- Closes the open side of a grease-filled gear case where two shafts come out towards the floor rollers.
- Datum: midway between the shafts; heights above the floor.
- Shafts: 70 mm running surface, at ±77.4, height 70. Each gets a lip seal 70 × 85 × 7 mm.
- Case face: M5 threads at (±110.6, 117.5), (±48.4, 120.2), (±36.3, 29) and (±118.4, 29). A gasket, 0.8 mm thick when squeezed, lies on it.
- Opening in the case face: two circles 94.5 mm across about the shafts, joined by one 77 mm across at (0, 80). The face ends at height 20 below it.
- Rollers 140 mm across turn 11 mm from the case face.
- Frame members stand at ±153. Heights 15 to 150 are free.
- Grease pressure reaches 0.2 bar and must not push the seals out.
- Make 80 a year.

There are 11 mm between case and rollers, and the gasket takes 0.8. An 8 mm plate leaves 2.2 mm of running clearance, so nothing may stand proud: the eight M5 screws are countersunk from the roller side.

Each seal sits in an 85 mm bore cut 7 mm deep from the gear side. The remaining 1 mm forms a shoulder with a 79 mm opening. Grease pressure pushes the seal on to that shoulder instead of out of the case. A 0.5 mm chamfer leads the seal in.

The outline is two arcs of 69 mm radius about the shafts, joined by a straight web and cut off flat at height 20. It leaves material round every screw and stays 6.6 mm inside the frame members. It covers the whole opening; the land for the gasket is narrowest under each shaft, at 2.75 mm.

S355 plate is laser-cut to this outline, and only the seal bores and countersinks need machining. The surface is blackened.

The model, in CadQuery:

```python
"""Gear cover. z = 0 faces the rollers."""

import math
import cadquery as cq

LEAD = 0.5  # lead-in chamfer of bores and spigots
CLEAR = {3: 3.4, 4: 4.5, 5: 5.5, 6: 6.6, 8: 9, 10: 11, 12: 13.5}  # ISO 273 clearance holes
SINK = 2.24  # ISO 10642 countersink, times the thread
ROLLER_D = 140
AXLE_Z = ROLLER_D / 2
MODULE, PINION_TEETH, WHEEL_TEETH = 3, 22, 30
PINION_Z = 80
GEAR_CENTRES = MODULE * (PINION_TEETH + WHEEL_TEETH) / 2
SHAFT_Y = math.sqrt(GEAR_CENTRES**2 - (PINION_Z - AXLE_Z) ** 2)
SHAFT_CENTRES = [(-SHAFT_Y, AXLE_Z), (SHAFT_Y, AXLE_Z)]
FRAME_Y = 173
LAND_D = 70
KEEL_Z = 20
COVER_T, COVER_R, COVER_TOP = 8, 69, 125
COVER_SCREW_R = 58
COVER_SCREW_ANGLES = (55, 120, 225, 315)
COVER_HOLES = [(s * (SHAFT_Y + COVER_SCREW_R * math.cos(math.radians(a))), AXLE_Z + COVER_SCREW_R * math.sin(math.radians(a))) for s in (-1, 1) for a in COVER_SCREW_ANGLES]
SEAL = (LAND_D, 85, 7)  # DIN 3760 AS
SEAL_LIP_BORE, SEAL_SHOULDER = 79, COVER_T - SEAL[2]  # the shoulder is on the side of the rollers, so that the grease presses the seal on to it

cover = (
    cq.Workplane("XY")
    .pushPoints(SHAFT_CENTRES)
    .circle(COVER_R)
    .extrude(COVER_T)
    .moveTo(0, (KEEL_Z + COVER_TOP) / 2)
    .rect(2 * SHAFT_Y, COVER_TOP - KEEL_Z)
    .extrude(COVER_T)
    .moveTo(0, KEEL_Z - COVER_R / 2)
    .rect(4 * FRAME_Y, COVER_R)
    .cutBlind(COVER_T)
)
cover = (
    cover.copyWorkplane(cq.Workplane("XY", origin=(0, 0, COVER_T)))
    .pushPoints(SHAFT_CENTRES)
    .cboreHole(SEAL_LIP_BORE, SEAL[1], COVER_T - SEAL_SHOULDER)  # H8
)
cover = cover.faces(">Z").edges("%CIRCLE").edges(cq.selectors.RadiusNthSelector(0)).chamfer(LEAD)

# countersunk from the side of the rollers; the x of the plane "YX" is the part's y
cover = (
    cover.copyWorkplane(cq.Workplane("YX"))
    .pushPoints([(z, y) for y, z in COVER_HOLES])
    .cskHole(CLEAR[5], SINK * 5, 90)
)

result = cover
```
